A robot's front bumper slides back 4 mm on two rods when it touches something; design the rod. Take the rear face of the washer behind the bumper's strip as zero. Ahead of it come the 1.6 mm washer, the 2 mm strip with a 6.6 mm hole, and an M6 lock nut 7 mm high. Behind, the rod runs dry in an acetal block with an 8.3 mm bore, inside a spring of 9 mm inner diameter. The block's rear face is at 58.5 mm. There a 2 mm disc, held by an M4 x 10 screw on the rod's end, must seat when the bumper is at rest. The spring pushes with up to 12.5 N. That force can meet the bumper 40 mm above the rod's axis; harder blows go into the robot's front wall. Indoor use, no lubrication, 40 pieces a year.

Running dry in acetal calls for a smooth rod that doesn't rust. I use drawn 8 mm stainless 303 and leave its surface as it comes, so only the ends are turned. An 8 mm rod has 0.3 mm of play in the bore and 1 mm in the spring.

From shoulder to rear end it measures 58.5 mm, which seats the disc on the block at rest. In front is an M6 stud 11 mm long: washer, strip and nut take 10.6. A relief 4.6 mm across and 2 mm long lets the thread finish before the shoulder, so the washer seats flat.

That relief is the weakest place. The off-axis push gives 12.5 x 40 = 500 N mm there, or 52 MPa, which 303 bears easily. The rear end is tapped M4, 10 mm deep, for the 8 mm of screw that pass the disc.

The model, in FreeCAD:

```python
"""Guide rod. Its stud takes the bumper's strip, and its tapped end the switch disc"""

import FreeCAD as App
import Part
from FreeCAD import Vector

GUIDE_L = 58.5
GUIDE_D = 8
GUIDE_STUD, GUIDE_RELIEF, GUIDE_TAP, GUIDE_DRILL = (6, 11), (4.6, 2), 10, 13  # diameter and length of the front thread and of its relief


def turned(points):
    """Half section of a round piece, from (radius, z) points."""
    corners = [Vector(r, 0, z) for r, z in points]
    return Part.Face(Part.makePolygon(corners + corners[:1]))


def guide_profile():
    stud, length = GUIDE_STUD[0] / 2, GUIDE_STUD[1]
    relief, relief_length = GUIDE_RELIEF[0] / 2, GUIDE_RELIEF[1]
    return [
        (stud - 0.7, -length),
        (stud, 0.7 - length),
        (stud, -relief_length),
        (relief, -relief_length),
        (relief, 0),
        (GUIDE_D / 2 - 0.3, 0),
        (GUIDE_D / 2, 0.3),
    ]


section = turned([(0, -GUIDE_STUD[1]), *guide_profile(), (GUIDE_D / 2, GUIDE_L), (0, GUIDE_L)])
rod = section.revolve(Vector(0, 0, 0), Vector(0, 0, 1), 360)

top = Vector(0, 0, GUIDE_L)
down = Vector(0, 0, -1)
rod = rod.cut(Part.makeCylinder(2, GUIDE_TAP, top, down))
rod = rod.cut(Part.makeCylinder(1.65, GUIDE_DRILL, top, down))

result = rod.removeSplitter()
Part.show(result)
```
